- End piece of a motor: holds the rear bearing and a plate with sensors and a shaft lock.
- Datum: the shell's rear face. Angles run from the cable outlet, anticlockwise seen from behind the motor.
- Shell: 80 mm bore, 88.9 mm outside.
- Bearing: 47 x 12 mm, starting 2 mm inside the shell. It must slide under a wave washer 2.2 mm high, 90 N. The shaft behind it is 25 mm at most.
- Tie rods: four of 4 mm at radius 50.8 mm; 45, 135, 225, 315 degrees.
- Plate: 5 mm thick, 40.4 mm centre hole, M5 x 16 screws at radius 49 mm; 60, 120, 240, 300 degrees.
- A lead with its plug needs an 11.5 mm passage at radius 32 mm, 25 degrees.
- A surrounding ring leaves 114.6 mm.
- Bearing load 140 N; briefly about 1.9 kN if the lock catches late, an estimate.
- Dry. Mass counts. 300 a year.

What matters most is that the bearing runs true to the shell. The 47 mm seat and the 79.95 mm spigot are therefore turned in one chucking.

Aluminium is strong enough: 1,900 N on a 47 × 12 mm seat is 3.4 MPa. The piece weighs about 0.43 kg; in steel it would be near 1.3 kg.

- The pocket reaches 12.2 mm behind the shell's face, which holds the bearing and the 2.2 mm washer. The seat is a sliding fit, so the washer can push the bearing and take up its play.
- The body is 17 mm thick. That leaves 4.8 mm behind the pocket, and depth for blind M5 threads of 12.5 mm.
- A 27 mm hole clears the shaft by 1 mm.
- A 40 mm register, 3 mm high, centres the plate without standing through it.
- The lead's passage leaves 2.75 mm of wall to the pocket and is countersunk at both ends to spare the lead.

CAD program (CadQuery, mm):

```python
"""Rear bell."""

import math
import cadquery as cq

PITCH = {3: 0.5, 4: 0.7, 5: 0.8, 6.35: 1.27, 16: 1.5}
TAP_DRILL = {3: 2.5, 4: 3.3, 5: 4.2, 6.35: 5.1, 16: 14.5}
CLEARANCE = {3: 3.4, 4: 4.3, 5: 5.5}
EDGE = 0.5  # usual chamfer
TAP_DEPTH = 12.5  # blind threads
BOLT_ANGLES = (60, 120, 240, 300)
BELL_D = 114
REAR_T, SPIGOT_H, SHELL_BORE = 17, 4, 80
BEARING_SINK = 2
ROD_D = 4
ROD_R = 50.8
JOURNAL = 25  # shaft in the bearing, a sealed 6005 on a k5 seat
REAR_OD = 47
REAR_W = 12
WAVE_H = 2.2
REGISTER_D, REGISTER_H, PLATE_SCREW_R = 40, 3, 49
WIRE_R, WIRE_ANGLE, WIRE_HOLE = 32, 25, 11.5  # passes the signal lead with its plug


def radial(r, angle, *z):
    return (r * math.cos(math.radians(angle)), r * math.sin(math.radians(angle)), *z)


def circle(r, count, start=45):
    return [radial(r, start + 360 * i / count) for i in range(count)]


PLATE_SCREWS = [radial(PLATE_SCREW_R, a) for a in BOLT_ANGLES]
RODS = circle(ROD_R, 4)


def tapped(work, points, size, depth):
    """Blind thread, drilled three pitches deeper."""
    return (
        work.pushPoints(points).hole(size, depth)
        .pushPoints(points).hole(TAP_DRILL[size], depth + 3 * PITCH[size])
    )


spigot = (
    cq.Workplane("XY")
    .circle((SHELL_BORE - 0.05) / 2).extrude(-SPIGOT_H)
    .faces("<Z").edges().chamfer(EDGE)
)
register = (
    cq.Workplane("XY", origin=(0, 0, REAR_T))
    .circle(REGISTER_D / 2).extrude(REGISTER_H)
    .faces(">Z").edges().chamfer(EDGE)
)
bell = (
    cq.Workplane("XY")
    .circle(BELL_D / 2).extrude(REAR_T)
    .edges("%CIRCLE").chamfer(EDGE)
    .union(spigot)
    .union(register)
)

# bearing seat
bell = (
    bell.faces("<Z").workplane(origin=(0, 0, 0))
    .pushPoints([(0, 0)])
    .cboreHole(JOURNAL + 2, REAR_OD, SPIGOT_H + REAR_W + WAVE_H - BEARING_SINK)
    .faces("<Z").edges(cq.selectors.RadiusNthSelector(0)).chamfer(EDGE)
)

# rods, and the wire hole countersunk from both sides
rear = cq.Workplane("XY", origin=(0, 0, REAR_T))
front = cq.Workplane(
    cq.Plane(origin=radial(WIRE_R, WIRE_ANGLE, -SPIGOT_H), xDir=(1, 0, 0), normal=(0, 0, -1))
)
bell = (
    bell.copyWorkplane(rear)
    .pushPoints(RODS).hole(CLEARANCE[ROD_D])
    .pushPoints([radial(WIRE_R, WIRE_ANGLE)]).cskHole(WIRE_HOLE, WIRE_HOLE + 2, 90)
    .copyWorkplane(front)
    .pushPoints([(0, 0)]).cskHole(WIRE_HOLE, WIRE_HOLE + 2, 90)
)

bell = tapped(bell.copyWorkplane(rear), PLATE_SCREWS, 5, TAP_DEPTH)

result = bell
```
